A radio module has to sit above the flight board of a small quadcopter, but the two hole patterns don't match. Please design what carries it.

Datum: the middle of the board's hole pattern, at the level of the grommet tops; y aft. M2 screws stand at y = ±18.03 on the centreline, each in a soft grommet 4.4 mm across, and end 6.5 mm above the grommets. Each takes a nut that needs at least 2 mm of thread. The module is 1 mm thick and has 3 mm holes for M2 screws at y = 18.03 and y = -10.25. The board's face is 2.2 mm below the datum, with components on it that want air. The module weighs 2.8 g, and crashes reach 100 g. It gets unscrewed for repairs. 1,000 a year; no money for tooling.

Only the rear holes line up, so the part is a beam on both grommets: the module's rear hole shares the rear screw, and its front hole gets a boss on the beam. Printed PA12 needs no tool, and it doesn't conduct above a live board.

In a crash the module pulls with 2.8 N. Even with all of that at the middle of the 36 mm span, a strip 5 by 1.6 mm sees about 12 MPa, which PA12 carries.

The rear end is 3 mm high, and so is the front from its screw to the boss. The strip between them is only 1.6 mm, which leaves 3.6 mm of air over the board. At the rear, 3 mm of bridge and 1 mm of module leave 2.5 mm of thread for the nut. The same 3 mm holds a heat-set M2 brass insert, since threads cut in nylon would wear with repairs. The boss is 6 mm across, 1.5 mm of wall round the insert.

CAD program (CadQuery, mm):

```python
"""Module bridge. Stands on the front and rear grommets and carries the radio module clear of the flight board; z = 0 is its top"""

from math import sqrt
import cadquery as cq

SCREW_HOLE = 2.2
INSERT_D = 3
BOARD_HOLES = 25.5
STACK_R = BOARD_HOLES / sqrt(2)
MODULE_HOLES = 20
MODULE_SCREW_Y = STACK_R - MODULE_HOLES * sqrt(2)
BRIDGE_W, BRIDGE_H, BRIDGE_T, BRIDGE_BOSS = 5, 3, 1.6, 6

bridge = (
    cq.Workplane("XY")
    .slot2D(2 * STACK_R + BRIDGE_W, BRIDGE_W, 90)
    .extrude(-BRIDGE_T)
)
front_foot = (
    cq.Workplane("XY", origin=(0, STACK_R, -BRIDGE_T))
    .circle(BRIDGE_W / 2)
    .extrude(BRIDGE_T - BRIDGE_H)
)
rear_foot = (
    cq.Workplane("XY", origin=(0, (MODULE_SCREW_Y - STACK_R) / 2, 0))
    .slot2D(STACK_R + MODULE_SCREW_Y + BRIDGE_W, BRIDGE_W, 90)
    .extrude(-BRIDGE_H)
)
boss = (
    cq.Workplane("XY", origin=(0, MODULE_SCREW_Y, 0))
    .circle(BRIDGE_BOSS / 2)
    .extrude(-BRIDGE_H)
)

result = (
    bridge.union(rear_foot)
    .union(boss)
    .union(front_foot, clean=False)
    .pushPoints([(0, STACK_R), (0, -STACK_R)])
    .hole(SCREW_HOLE, clean=False)
    .pushPoints([(0, MODULE_SCREW_Y)])
    .hole(INSERT_D, clean=False)
)
```
